A small servo motor needs a cover at its shaft end that holds a 15 x 25 x 5 mm lip seal true to the 15 mm shaft. It lies in a round recess, 46.6 mm across, in the motor's flange. Measured from the recess floor, a 29 mm bore runs on 2 mm rearward to a spring washer, and the customer's pulley may come as near as 8.5 mm in front. Three blind M2 holes, tapped 5 mm deep, lie in the floor on a 20.5 mm radius, evenly spaced. The joint and the seal must keep out water jets (IP65); there is no other load. We need 50,000 a year.

Water and concentricity settle this part. It is die cast in A380 and then turned from the back in one chucking, so the 25 mm seal seat and the spigot that centres it run true to each other. The spigot is 1.5 mm long, short of the washer, with 0.03 mm of play in the 29 mm bore.

The plate is 2 mm thick. A 35 mm boss rises 4 mm more to house the seal, and the whole stands 6 mm over the floor, 2.5 mm clear of the pulley. A 1.5 mm front wall with a 16 mm hole backs the seal and shields it, 0.5 mm off the shaft.

A groove 0.8 mm deep is cast into the back for an O-ring of 1 mm cord. It lies at 16.5 mm radius, inside the screws, so the screw holes need no sealing. Countersinks take the three M2 heads. The cover is painted black on its front and rim only. The turned faces and the groove stay bare, as a coat of paint would take up the spigot's 0.03 mm of play.

The model, in FreeCAD:

```python
"""Seal cover."""

import math

import FreeCAD as App
import Part
from FreeCAD import Vector

FACE_STOCK = 0.8  # on the face that carries the gate
PLAY = 0.03
LEAD_IN, LEAD_ANGLE, EDGE = 1, 20, 0.4
LEAD = LEAD_IN * math.tan(math.radians(LEAD_ANGLE))
GROOVE_W = 1.4
GROOVE_DEEP = 0.8
CLEAR = {2: 2.4, 2.5: 2.9, 3: 3.4, 4: 4.5}
FLANGE_BORE = 29
SEAL_COVER_D, SEAL_COVER_T = 46.2, 2
SEAL_BOSS_D, SEAL_BOSS_H, SEAL_LIP_T, SEAL_LIP_D = 35, 4, 1.5, 16
SEAL_SPIGOT_L = 1.5
SEAL_SCREW_R, SEAL_SCREW_ANGLE, SEAL_SINK_D = 20.5, 90, 4
SEAL_GROOVE_R = 16.5
SEAL_D = 25
OUTLET_DRAFT = 3


def tan(degrees):
    return math.tan(math.radians(degrees))


def ring_of(radius, count, start=0):
    angles = [math.radians(start + 360 * k / count) for k in range(count)]
    return [(radius * math.cos(a), radius * math.sin(a)) for a in angles]


def half_section(corners):
    """Corners (radius, z) of a piece that is round about z."""
    points = [Vector(r, 0, z) for r, z in corners]
    return Part.Face(Part.makePolygon(points + points[:1]))


SEAL_SCREWS = ring_of(SEAL_SCREW_R, 3, SEAL_SCREW_ANGLE)
SEAL_FRONT = -SEAL_COVER_T - SEAL_BOSS_H
SEAL_FLOOR = SEAL_FRONT + SEAL_LIP_T
SEAL_SPIGOT = [((FLANGE_BORE - PLAY) / 2 - EDGE, SEAL_SPIGOT_L), ((FLANGE_BORE - PLAY) / 2, SEAL_SPIGOT_L - EDGE), ((FLANGE_BORE - PLAY) / 2, 0)]
SEAL_SEAT = [(SEAL_D / 2 + LEAD, SEAL_SPIGOT_L), (SEAL_D / 2, SEAL_SPIGOT_L - LEAD_IN), (SEAL_D / 2, SEAL_FLOOR), (SEAL_LIP_D / 2, SEAL_FLOOR), (SEAL_LIP_D / 2, SEAL_FRONT)]

lean, rim, boss = tan(OUTLET_DRAFT), SEAL_COVER_D / 2, SEAL_BOSS_D / 2
mouth, floor = GROOVE_W / 2, GROOVE_W / 2 - GROOVE_DEEP * lean
groove = [(SEAL_GROOVE_R + mouth, 0), (SEAL_GROOVE_R + floor, -GROOVE_DEEP), (SEAL_GROOVE_R - floor, -GROOVE_DEEP), (SEAL_GROOVE_R - mouth, 0)]
boss_edges = [(boss - SEAL_BOSS_H * lean, SEAL_FRONT), (boss, -SEAL_COVER_T)]

cover = half_section([*boss_edges, (rim - (SEAL_COVER_T + FACE_STOCK) * lean, -SEAL_COVER_T), (rim - FACE_STOCK * lean, 0),
                      *groove, *SEAL_SPIGOT[::-1], *SEAL_SEAT]).revolve(Vector(0, 0, 0), Vector(0, 0, 1), 360)

# the rim of the boss and its foot on the flange
rounded = [e for e in cover.Edges if isinstance(e.Curve, Part.Circle)
           and any(abs(e.Curve.Radius - r) < 1e-4 and abs(e.Curve.Center.z - z) < 1e-4 for r, z in boss_edges)]
cover = cover.makeFillet(0.8, rounded)

# countersunk screw holes, sunk from the boss side
hole_r, sink_r = CLEAR[2] / 2, SEAL_SINK_D / 2
for x, y in SEAL_SCREWS:
    spot = Vector(x, y, -SEAL_COVER_T)
    cover = cover.cut(Part.makeCylinder(hole_r, SEAL_COVER_T + 1, spot))
    cover = cover.cut(Part.makeCone(sink_r, hole_r, (sink_r - hole_r) / tan(90 / 2), spot))

result = cover
Part.show(result)
```
